We need a removable cover for the left cheek of a robot's shoulder; behind it lie cables and the end of a motor.

Datum: the shoulder axis on the casting's flat face; x forward, z up. The face has a round top of radius 82.7 mm. Its rear edge is at x −106.7, its front edge at 39.7 and its foot at z −144. A 189 mm arc joins rear edge and top from z −67; a hollow 23 mm arc joins the front from z −85. Below the foot the casting stands 27 mm out.

M4 threads (x, z): (0, 77.4), (34.4, −100), (19, −137.7), (−89, −137.7), (−101.4, −100).

Round the axis a bearing's flange, 142 mm across, stands 4 mm out, and its screw heads 8 mm. The motor's end, 50 mm across, turns on the axis and stands 28.5 mm out; cables reach 27 mm near the axis and 24 mm near the foot. Stay within 48 mm. A foam ring, 3 mm high and stuck to the cover inside the screws, must be squeezed to 2 mm for IP67. 800 a year.

The motor's end sets the height. I put the roof 33 mm above the face; at 2.5 mm thick it clears the motor by 2 mm. Toward the foot it steps down to 27 mm, flush with the casting below, and still clears the cables. The cover's lower edge lies at z −143, 1 mm above the casting's step.

ABS, injection moulded, gives this double-curved shell with its screw lugs in one shot. Everything opens along the pull: sides have draft, the screw wells run out through the edge, and the holes widen toward the rim. A two-plate mould is enough.

The side wall is 4 mm, to carry the foam. A 1 mm skirt outside locates the ring, and the rebate behind it, whose roof lies 2 mm off the casting, sets the squeeze. At each screw a small pad lands on the casting, so the M4 clamps solid and the seam stays at 0.8 mm. The heads bear 17.2 mm above the face, sunk in 8 mm wells. The top screw's lug clears the bearing's flange by 0.3 mm. Inside corners have 2 mm radii along the lower wall and 1.5 mm round the lugs.

CAD program (build123d, mm):

```python
"""Shoulder cover. The shoulder axis meets the casting's face at x 45, y 77, z 178; y points out of the face."""

import math
from collections import namedtuple
from functools import cache
from build123d import *

J2_OUT = 45
J2_HIGH = 345  # the shoulder axis above the underside of the robot's base
WALL = 4
STOCK = 2.5
DRAFT = 1
SHELL, NOTCH_WALL, PIN_DRAFT = 2.5, 2.2, 0.7  # covers: roof, wall of a screw's notch, and the draft of its hole
SEAM = 0.8
RIM = 4  # a casting's rim and its cover's side wall: the gasket is stuck to the cover, and lies between the two with its whole width
COVER_GAP = 2
COVER_SKIRT = 1
PAD_WALL = 1
LUG_WALL = 3.6
TIGHT = 0.02
CLEAR = {3: 3.4, 4: 4.5, 5: 5.5, 6: 6.6, 8: 9, 10: 11}
HEAD = {3: 5.5, 4: 7, 5: 8.5, 6: 10, 8: 13}  # ISO 4762
ZERO_PIN = 3
ZERO_DEEP = 4.5
Reducer = namedtuple("Reducer", "size ratio rated peak od flange pcd screws screw body depth high out_d out_pcd out_screws out_screw grams")
J1_GEAR = Reducer(32, 100, 137, 333, 142, 11, 132, 12, 5, 115, 17.5, 36, 97, 72, 12, 5, (2340, 1040, 260))  # light hollow unit; its bearing takes 580 N m of tilt
J3_GEAR = Reducer(25, 80, 82, 178, 104, 11, 95, 8, 5, 86, 18, 36, 62, 42, 8, 6, (820, 440, 90))  # light high-torque unit with input shaft
J4_GEAR = Reducer(17, 100, 24, 54, 84, 7, 74, 12, 3, 64, 28.5, 20, 54, 40, 12, 3, (680, 200, 120))  # hollow unit
J5_GEAR = Reducer(17, 100, 16, 37, 80, 14.5, 74, 8, 3, 41, 0, 22.7, 62, 48, 8, 4, (310, 290, 60))  # thin unit
J6_GEAR = Reducer(14, 80, 10, 30, 70, 14.5, 64, 6, 3, 34, 0, 23.5, 56, 47, 8, 3, (240, 220, 40))  # high-torque unit of full length: the black ring of the wrist
OUTPUT_PIN = {J1_GEAR: 5, J3_GEAR: 4, J4_GEAR: 3, J5_GEAR: 3, J6_GEAR: 3}
CUP_PCD = 40
CUP_SCREW = 8
CUP_PIN, CUP_PIN_PCD, POST_SPIGOT = 5, 45, 6  # pilots centre the roller bearing's inner ring; two diamond dowels across each of its faces shear at 350 N m more
ROLLER_WIDE = 16
TUBE_COLLAR = 4
TUBE_LEDGE = 2
J1_SEAT = 174
LUG_R = 86
J1_ZERO_R = 106.5
SHOULDER_Z = 167
J2_Z = J2_HIGH - SHOULDER_Z
CHEEK_R, CHEEK_BACK_R, CHEEK_COVE, CHEEK_EDGE = 84, 190, 22, 12
CHEEK_FRONT, CHEEK_REAR, CHEEK_Y, CHEEK_FOOT_Y, CHEEK_STEP = 86, -63, 110, 104, (72, 91)
SLOT_Y = 66.5
SILL = 87
CHEEK_SEAM, LEDGE, CHEEK_SCREW_Z = 77, 34, 78
J1_FLANGE = 9
J1_BORE = 50
ACCESS_D = 82
GROMMET_AT = (-28, 66)
GROMMET_D = 32
CHEEK_WALL = 6.5
PIN_ROOT = 62
PIN_HEAD = 22
PIN_SEAT = 44
STOP_Y = 46
STOP_Z = 72
STOP_PITCH = 16
J1_ZERO_HIGH = 18
J2_ZERO_R = 87.5
CHEEK_FLOOR = 17.2
CHEEK_ROOTS = (2, 1.5)  # radii inside the shoulder's cover: along its lower wall, and round the lugs of its screws
EDGE_M4 = 5.3
BARREL_Y = 64
J2_REGISTER = 1.5  # the roller bearing's outer ring lies so deep in the arm; the arm is lowered beside it and pushed on
J2_FACE_Y = J2_REGISTER - BARREL_Y
J2_PIVOT_SEAT = 126
J2_PIVOT_PCD = 135
WAYS = {"+X": (1, 0, 0), "-X": (-1, 0, 0), "+Y": (0, 1, 0), "-Y": (0, -1, 0), "+Z": (0, 0, 1), "-Z": (0, 0, -1)}
Holes = namedtuple("Holes", "kind places d depth")  # kind: drill, tap, ream, seat (H7, with a lead-in) or sink (flat-bottomed)
FLIP = Rot(180, 0, 0)


def up(high):
    return Pos(0, 0, high)


def facing(way, x=0, y=0, z=0):
    """A place on a face that looks that way."""
    return Plane((x, y, z), x_dir=(0, 1, 0) if way[1] == "X" else (1, 0, 0), z_dir=WAYS[way]).location


def around(place, pcd, angles):
    return [place * Rot(0, 0, a) * Pos(pcd / 2, 0) for a in angles]


def ring(place, pcd, count, start=0):
    return around(place, pcd, [start + 360 * k / count for k in range(count)])


def lift(places, high):
    return [p * Pos(0, 0, high) for p in places]


def polar(centre, radius, angle):
    return centre[0] + radius * math.cos(math.radians(angle)), centre[1] + radius * math.sin(math.radians(angle))


def lean(high, angle=DRAFT):
    return high * math.tan(math.radians(angle))


def tapped(places, d, depth):
    return Holes("tap", places, d, depth)


def clear(places, d, depth):
    return Holes("drill", places, CLEAR[d], depth)


def seat(place, d, depth):
    return Holes("seat", [place], d, depth)


def faced(places, d, over=STOCK):
    """A cast pad, cut down to these places."""
    return Holes("sink", lift(places, over), d, over)


def pin_hole(place, depth=ZERO_DEEP):
    return Holes("ream", [place], ZERO_PIN, depth)


def output_pin(place, gear, depth, tight=TIGHT):
    """The hole of the dowel that clocks a link to this reducer's output."""
    return Holes("ream", around(place, gear.out_pcd, [180 / gear.out_screws]), OUTPUT_PIN[gear] - tight, depth)


def rim_screws(way, y, spots):
    """Screws along a cover's edge: x, z and the angle at which each one's notch opens."""
    return [Plane((x, y, z), x_dir=(math.cos(math.radians(a)), 0, math.sin(math.radians(a))), z_dir=WAYS[way]).location for x, z, a in spots]


J1_OUT = J1_SEAT + J1_GEAR.high - SHOULDER_Z
CHEEK_IN = lean(CHEEK_SEAM) + EDGE_M4
CHEEK_SPOTS = [(J2_OUT, J2_Z + CHEEK_R - CHEEK_IN, 90), (CHEEK_FRONT - CHEEK_IN, CHEEK_SCREW_Z, 0), (64, LEDGE + 1 + EDGE_M4, -90),
               (-44, LEDGE + 1 + EDGE_M4, -90), (CHEEK_REAR + CHEEK_IN, CHEEK_SCREW_Z, 180)]
CUP_AT = facing("+Y", J2_OUT, J2_FACE_Y - ROLLER_WIDE, J2_Z)
J2_PIVOT_AT, CHEEK_GROMMET_AT = facing("+Y", J2_OUT, CHEEK_SEAM, J2_Z), facing("+Y", GROMMET_AT[0], CHEEK_SEAM, GROMMET_AT[1])
CHEEK_EARTH_AT = facing("+Y", -41, CHEEK_SEAM, 150) * Rot(0, 0, 90)
STOPS_AT = [facing("-X", CHEEK_REAR, s * STOP_Y, STOP_Z) * Rot(0, 0, 180) for s in (1, -1)]
SHOULDER_HOLES = {
    "output seat": seat(facing("-Z", z=J1_OUT - 3), J1_GEAR.out_d, 3),
    "tube seat": seat(facing("-Z", z=J1_OUT), J1_BORE, TUBE_COLLAR),
    "tube hole": Holes("sink", [facing("-Z", z=J1_OUT + TUBE_COLLAR)], J1_BORE - 2 * TUBE_LEDGE, J1_FLANGE - TUBE_COLLAR + STOCK),
    "output screws": clear(ring(facing("-Z", z=J1_OUT), J1_GEAR.out_pcd, J1_GEAR.out_screws), J1_GEAR.out_screw, J1_FLANGE + STOCK),
    "output pin": output_pin(up(J1_OUT) * FLIP * Rot(0, 0, -360 / J1_GEAR.out_screws), J1_GEAR, J1_FLANGE + STOCK),
    "stop seat": seat(facing("-Z", 0, -LUG_R, PIN_ROOT), PIN_HEAD, PIN_SEAT),
    "J1 zero hole": pin_hole(facing("-Z", -J1_ZERO_R), J1_ZERO_HIGH),
    "J2 zero hole": pin_hole(facing("-Y", J2_OUT, -CHEEK_SEAM, J2_Z + J2_ZERO_R), CHEEK_SEAM - SLOT_Y),
    "access hole": Holes("sink", [Pos(0, 0, SILL + 1)], ACCESS_D, WALL + 2),
    "screw face": faced([Pos(0, 0, J1_OUT + J1_FLANGE)], ACCESS_D - 0.5),
    "pivot seat": seat(J2_PIVOT_AT, J2_PIVOT_SEAT, CHEEK_SEAM - SLOT_Y),
    "pivot screws": tapped(ring(J2_PIVOT_AT, J2_PIVOT_PCD, 6), 4, 7.5),
    "cover screws": tapped(rim_screws("+Y", CHEEK_SEAM, CHEEK_SPOTS), 4, 9),
    "grommet hole": Holes("sink", [CHEEK_GROMMET_AT], GROMMET_D, CHEEK_WALL + 1),
    "earth screw": tapped([CHEEK_EARTH_AT], 4, 7.5),
    "grease way": Holes("drill", lift([CUP_AT], POST_SPIGOT), 6.8, 20),
    "post pins": Holes("ream", ring(CUP_AT, CUP_PIN_PCD, 2, 22.5), CUP_PIN - TIGHT, 10),
    "cup screws": tapped(ring(CUP_AT, CUP_PCD, 8), CUP_SCREW, 19),
    "plug face": Holes("sink", [facing("-Y", J2_OUT, -CHEEK_Y, J2_Z)], 14, 1),
    "grease plug": tapped([facing("-Y", J2_OUT, 1 - CHEEK_Y, J2_Z)], 8, 18),
    "block screws": tapped([p for at in STOPS_AT for p in ring(at, STOP_PITCH, 2)], 5, 9),
}


def slab(outline, high, edge=0, angle=DRAFT):
    """An outline drawn up along z with draft, its top edge rounded."""
    with BuildPart() as block:
        extrude(outline, amount=high, dir=(0, 0, 1))
        draft([f for f in block.faces() if abs(f.normal_at().Z) < 0.5], Plane.XY, angle)
        if edge:
            fillet(block.faces().sort_by(Axis.Z)[-1].edges(), edge)
    return block.part


def notch(wide, high):
    """A round-ended slot that opens toward +x, with draft."""
    with BuildSketch() as outline:
        with Locations((12, 0)):
            SlotCenterToCenter(24, wide)
    return slab(outline.sketch, high, angle=-DRAFT)


def inset(outline, by):
    with BuildSketch() as smaller:
        add(outline)
        if by:
            offset(amount=-by, kind=Kind.INTERSECTION, mode=Mode.REPLACE)
    return smaller.sketch


def cheek_outline(wall=0, low=-30):
    centre = (J2_OUT, J2_Z)
    back_x, cove_x = CHEEK_REAR + CHEEK_BACK_R, CHEEK_FRONT + CHEEK_COVE
    back_z = J2_Z - math.sqrt((CHEEK_BACK_R - CHEEK_R) ** 2 - (back_x - J2_OUT) ** 2)
    cove_z = J2_Z - math.sqrt((CHEEK_R + CHEEK_COVE) ** 2 - (cove_x - J2_OUT) ** 2)
    back = polar(centre, CHEEK_R - wall, math.degrees(math.atan2(J2_Z - back_z, J2_OUT - back_x)))
    chin = polar(centre, CHEEK_R - wall, math.degrees(math.atan2(cove_z - J2_Z, cove_x - J2_OUT)))
    with BuildSketch() as outline:
        with BuildLine():
            Polyline((CHEEK_REAR + wall, back_z), (CHEEK_REAR + wall, low), (CHEEK_FRONT - wall, low), (CHEEK_FRONT - wall, cove_z))
            RadiusArc((CHEEK_FRONT - wall, cove_z), chin, CHEEK_COVE + wall)
            ThreePointArc(chin, polar(centre, CHEEK_R - wall, 45), back)
            RadiusArc(back, (CHEEK_REAR + wall, back_z), wall - CHEEK_BACK_R)
        make_face()
    return outline.sketch


@cache
def cheeks(wall=0):
    """Both cheeks and all between them: each round top stands proud of its foot."""
    foot = (Plane.XZ * slab(cheek_outline(wall), CHEEK_FOOT_Y - wall, CHEEK_EDGE - wall)).split(Plane.XY.offset(CHEEK_STEP[0]), Keep.BOTTOM)
    top = (Plane.XZ * slab(cheek_outline(wall), CHEEK_Y - wall, CHEEK_EDGE - wall)).split(Plane.XY.offset(CHEEK_STEP[1]))
    with BuildPart() as body:
        loft([foot.faces().sort_by(Axis.Z)[-1], top.faces().sort_by(Axis.Z)[0]], ruled=True)
        add([foot, top])
        split(bisect_by=Plane.XY.offset(-12))
        mirror(about=Plane.XZ)
    return body.part


def screw_pins(places, floor, screw):
    """The screw holes of a cover, which widen toward its rim."""
    r = CLEAR[screw] / 2
    return [p * Solid.make_cone(r + lean(floor, PIN_DRAFT), r, floor) for p in places]


def screw_pad(screw):
    """It lands on the casting: the screw clamps solid, and the seam keeps its width."""
    with BuildSketch() as outline:
        with Locations((0.6, 0)):
            SlotCenterToCenter(1.2, CLEAR[screw] + 2 * PAD_WALL)
    return slab(outline.sketch, COVER_GAP, angle=-3)


def rebate(outline):
    """The gasket's room behind a cover's skirt, from the casting's face up."""
    return slab(inset(outline, COVER_SKIRT), COVER_GAP, angle=3)


def cover(outside, inside, room, places, floor, screw, root=0):
    """A shell with a notch at each screw; the notch's floor stands on a lug of the wall, whose root may be rounded."""
    well = HEAD[screw] + 1
    with BuildPart() as hollow:
        add(inside)
        if root:
            for place in places:
                add(place * notch(well + 2 * (NOTCH_WALL - lean(floor - SHELL)), 50), mode=Mode.SUBTRACT)
                fillet([edge for edge in hollow.edges(Select.NEW) if Plane(place).to_local_coords(edge.center()).Z > COVER_GAP], root)
        else:
            with Locations(*lift(places, floor - SHELL)):
                add(notch(well + 2 * NOTCH_WALL, 50), mode=Mode.SUBTRACT)
            with Locations(*places):
                add(notch(CLEAR[screw] + 2 * LUG_WALL, floor - 1), mode=Mode.SUBTRACT)
    with BuildPart() as shell:
        add(outside)
        add(hollow.part, mode=Mode.SUBTRACT)
        add(room, mode=Mode.SUBTRACT)
        with Locations(*places):
            add(screw_pad(screw))
        with Locations(*lift(places, floor)):
            add(notch(well, 50), mode=Mode.SUBTRACT)
        add(screw_pins(places, floor, screw), mode=Mode.SUBTRACT)
    return shell.part


def cheek_rim():
    return cheek_outline(lean(CHEEK_SEAM), LEDGE + 1)


def body(wall, roof):
    with BuildPart() as block:
        add(Pos(0, wall - roof) * cheeks(wall))
        split(bisect_by=Plane.XZ.offset(-CHEEK_SEAM - SEAM), keep=Keep.BOTTOM)
        split(bisect_by=Plane((0, CHEEK_SEAM, LEDGE + 1 + wall), z_dir=(0, -lean(1), 1)))
        if wall:
            fillet(block.faces().sort_by(Axis.Z)[0].edges().sort_by(Axis.Y)[1:], CHEEK_ROOTS[0])
    return block.part

room = (Plane.XZ.offset(CHEEK_SEAM) * rebate(cheek_rim())).mirror(Plane.XZ)

result = cover(body(0, 0), body(RIM, SHELL), room, SHOULDER_HOLES["cover screws"].places, CHEEK_FLOOR, 4, CHEEK_ROOTS[1])
```
